On a drone's landing gear, level cross tubes tie the two legs together and carry the payload tray. This piece holds one leg strut and one cross tube side by side. Datum: the strut's axis at its bolt hole; z up the strut, x outwards, y towards the leg's middle, mm.

- Strut: 16 mm tube with a 4.2 hole along y at z 0.
- Cross tube: 16 mm, its axis through x 0, y -18, z 0. Seen from the strut it falls outwards by 15.5 degrees. Its 4.2 hole lines up with the strut's.
- A brace on the struts supports the piece from below at z -17.
- A battery pack's upper cap leans on it: back face at x 20, from z 7.4 to 27.4, lowered into place by 38.
- A 3 g landing gives about 310 N along the cross tube and 80 N downwards.
- Outdoors; 4,000 a year of this hand.

The holes in both tubes line up, so one M4 bolt through everything can carry the load. The tubes are only 2 mm apart, which hardly bends it. Their facing walls take all of the load, and an eighth more for the 3.5 mm between the walls' middles: 350 N on one 1.5 mm wall is 58 MPa, which is little for 7075-T6 tube. The plastic then only has to keep the tubes in place, and moulded ASA is enough.

The block is 42 mm long, to give both tubes a wall. It is moulded along the strut, so the strut's eye comes straight from the tool. The cross tube leans against that direction. Instead of angled slides I use square ones and let its eye flare both ways from a narrow waist: the tube is located at the waist and by the bolt.

Pockets from above and below core the block out to walls of mostly 2.4 to 3.9 mm, so that it cools fairly evenly. The rounded inner corner beside the strut strays: it is 5.6 mm thick and may sink a little. Beside the cross tube, a pocket corner that is only rounded by 1.5 mm would leave 1.5 mm of wall, so I cut that corner off by 3 mm, which leaves 2.5 to 3.1 mm.

The upper pocket is up to 26 mm deep, and without a drain it would hold several millilitres of rain. A 3 mm hole along z through the web at x 13, y 0 lets the water into the lower pocket, which is open below, and the brace has openings under it; only a few drops stay beside the cross tube.

The outer face lies at x 20, where the pack's cap leans. The block rises to z 25, and its top 8 mm slope back by 1.2 mm, which leads the cap in as the pack comes down.

The model, in CadQuery:

```python
"""Cross clamp left."""

from math import cos, radians, tan
import cadquery as cq

SIDES = (-1, 1)
STRUT_Y = 52
LEG_LEAN = 15.5
M4_CLEAR = 4.5
LEAD_IN = 0.5
DRAFT, SLIGHT = 1, 0.6  # usual draft, and that of seats and polished walls
STRUT_D = 16
PACK_SIZE = (70, 151, 195)
PACK_X = 55
PACK_BACK = PACK_X - PACK_SIZE[0] / 2
SHOE_IN = -12
PACK_RAMP = (1.2, 8)  # the pack's caps slide over it to their seat
EYE_D, FIT_WALL, FIT_ROUND, POCKET_ROUND = STRUT_D + 0.2, 3, 8, 1.5
CLAMP_POCKET = ((-9, 7), (-4.5, 11), (4.5, 11), (11, 4.5), (11, -4.5), (7, -9), (17, -9), (17, 27), (-6, 27), (-9, 24))  # its last corner is cut off, to keep a wall inside the block's rounding
CLAMP_DRAIN = (13, 3)  # place along x and diameter of the hole that lets rain through the web
CROSS_Y = 70
CROSS_BLOCK = 34


def slope(degrees):
    return tan(radians(degrees))


def drafted(sketch, ahead, back):
    """A prism that narrows both ways from its parting."""
    upper = cq.Workplane("XY").placeSketch(sketch).extrude(ahead, taper=SLIGHT)
    lower = cq.Workplane("XY").placeSketch(sketch).extrude(back, taper=SLIGHT).mirror("XY")
    return upper.union(lower)


def eye_pin(length, d=EYE_D):
    """One half of a moulded bore: it widens from its waist, and its mouth has a lead-in."""
    mouth = d + 2 * length * slope(SLIGHT)
    profile = [(0, 0), (d / 2, 0), (mouth / 2, length - LEAD_IN), (mouth / 2 + LEAD_IN, length), (0, length)]
    return cq.Workplane("XZ").polyline(profile).close().revolve(360, (0, 0), (0, 1))


def strut_block(half, y=0):
    """The plan of a block round the struts, with the face that the pack leans on."""
    return (
        cq.Sketch()
        .push([((PACK_BACK + SHOE_IN) / 2, y)])
        .rect(PACK_BACK - SHOE_IN, 2 * half)
        .reset()
        .vertices("<X")
        .fillet(FIT_ROUND)
        .reset()
        .vertices(">X")
        .fillet(FIT_ROUND / 2)
        .reset()
    )


def pack_ramp(top):
    """Flares the pack's way toward the top of a block."""
    run, rise = PACK_RAMP
    return (
        cq.Workplane("XZ")
        .polyline([(PACK_BACK, top - rise), (PACK_BACK - run, top), (PACK_X, top), (PACK_X, top - rise)])
        .close()
        .extrude(CROSS_GRIP, both=True)
    )


def pocket(corners, mouth, floor):
    """A drafted pocket with rounded corners."""
    narrower = abs(floor - mouth) * slope(SLIGHT)
    bottom = cq.Wire.makePolygon([cq.Vector(x, y, floor) for x, y in corners], close=True)
    bottom = bottom.offset2D(-narrower, "intersection")[0]
    bottom = bottom.fillet2D(POCKET_ROUND, bottom.Vertices())
    rim = bottom.offset2D(narrower, "intersection")[0].translate(cq.Vector(0, 0, mouth - floor))
    return cq.Workplane(obj=cq.Solid.makeLoft([bottom, rim], True))


CROSS_GRIP, CROSS_TOP, CROSS_CORE = CROSS_Y - STRUT_Y - 2 * SHOE_IN, CROSS_BLOCK / 2 + PACK_RAMP[1], 50
CROSS_EYE = (0, CROSS_Y - STRUT_Y, 0)


def cross_eye(side, d=EYE_D):
    """Half of the cross tube's eye. It flares from its waist, with one flank along the tube and one square to the strut"""
    sections = []
    for run in (0, CROSS_CORE):
        width, flare = d + 2 * run * slope(DRAFT), run * slope(LEG_LEAN)
        section = cq.Workplane("YZ", origin=(side * run, CROSS_EYE[1], -side * flare / 2)).slot2D(
            width / cos(radians(LEG_LEAN)) + flare, width, 90
        )
        sections.append(section.val())
    return cq.Workplane(obj=cq.Solid.makeLoft(sections, True))


def clamp_pocket(side):
    """From above (1) or below (-1), down to the cross tube's sleeve and the web beside it."""
    hollow = pocket(CLAMP_POCKET, CROSS_TOP if side > 0 else -CROSS_BLOCK / 2, -side * FIT_ROUND)
    web = (
        cq.Workplane("XY")
        .box(2 * CROSS_GRIP, 2 * CROSS_GRIP, CROSS_BLOCK)
        .translate((0, 0, side * (FIT_WALL - CROSS_BLOCK) / 2))
        .rotate((0, 0, 0), (0, 1, 0), LEG_LEAN / 2)
        .translate(CROSS_EYE)
    )
    hollow = hollow.cut(web)
    for end in SIDES:
        hollow = hollow.cut(cross_eye(end, STRUT_D + 2 * FIT_WALL - 1))
    return hollow


def make_cross_clamp_right():
    """Holds a strut and the level cross tube side by side; one bolt passes through both."""
    clamp = drafted(strut_block(CROSS_GRIP / 2, (CROSS_Y - STRUT_Y) / 2), CROSS_TOP, CROSS_BLOCK / 2)
    clamp = clamp.cut(pack_ramp(CROSS_TOP))
    for side in SIDES:
        clamp = clamp.cut(clamp_pocket(side)).cut(cross_eye(side))
    clamp = clamp.cut(eye_pin(CROSS_TOP)).cut(eye_pin(CROSS_BLOCK / 2).mirror("XY"))
    bolt = cq.Workplane("XZ").circle(M4_CLEAR / 2).extrude(CROSS_GRIP, both=True)
    drain = (
        cq.Workplane("XY")
        .center(CLAMP_DRAIN[0], 0)
        .circle(CLAMP_DRAIN[1] / 2)
        .extrude(CROSS_BLOCK / 2, both=True)
    )
    return clamp.cut(bolt).cut(drain)


result = make_cross_clamp_right().mirror("XZ")
```
